Four fan blades on a crusher's rotor, 1,200 a year, move the air that carries the sawdust out, at 1,941 rpm. Each joins the rear face of a 600 mm disc to a ring 195 mm behind it, 520 mm outside and 300 mm in bore; its leading face lies parallel to a radius of the rotor and 72 mm behind it, and swinging hammers sweep a circle of 93 mm radius about a point 108 mm out along that radius and 186 mm behind it. For fitting, the rotor of about 105 kg has to hang level from any one blade, and its centre of mass lies 80 mm behind the disc's rear face.

A flat plate of 150 x 195 x 8 mm serves as fan blade, as spacer for the ring and as lifting point. It reaches from 110 to 260 mm out, measured along the radius. Its rear face stays 186 - 80 - 93 = 13 mm clear of the hammers.

Because the blade stands behind the radius, part of its own pull bends it across its thickness: 1.82 kg x 0.076 m x (203 rad/s)² = 5.7 kN. Taken as simply held at both ends, that makes 5.7 kN x 195 mm / 8 = 139 N m. Across the 130 mm left beside the lifting hole this gives about 100 MPa, which S355 carries.

The 20 mm hole takes a shackle. It lies 80 mm from the disc, in line with the centre of mass, and 25 mm from the outer edge, so the shackle's bow passes round that edge. All four blades have the hole, which keeps them equal in weight. They are cut by laser and welded in without a bend.

CAD program (CadQuery, mm):

```python
"""Paddle: the fan blade, drawn about its middle. x runs outward, y from the disc to the ring, and the leading face lies on z = 0.
DISC_Y, RING_Y and LIFT_Y are places along the rotor's axis, counted rearward from a point 97 behind the disc's rear face."""

import cadquery as cq

DISC_T = 25
DISC_Y = -122
DISC_BACK = DISC_Y + DISC_T
LIFT_HOLE, LIFT_R, LIFT_Y = 20, 235, -17  # for a shackle, in each paddle, in the plane of the rotor's centre of mass
RING_Y = 98
PADDLE_R0 = 110
PADDLE_R1 = 260
PADDLE_T = 8
length = PADDLE_R1 - PADDLE_R0
width = RING_Y - DISC_BACK
thickness = PADDLE_T
holes = [(LIFT_R - (PADDLE_R0 + PADDLE_R1) / 2, LIFT_Y - (DISC_BACK + RING_Y) / 2)]
d = LIFT_HOLE

result = (
    cq.Workplane("XY")
    .rect(length, width)
    .extrude(thickness)
    .faces(">Z")
    .workplane(origin=(0, 0, thickness))
    .pushPoints(holes)
    .hole(d)
)
```
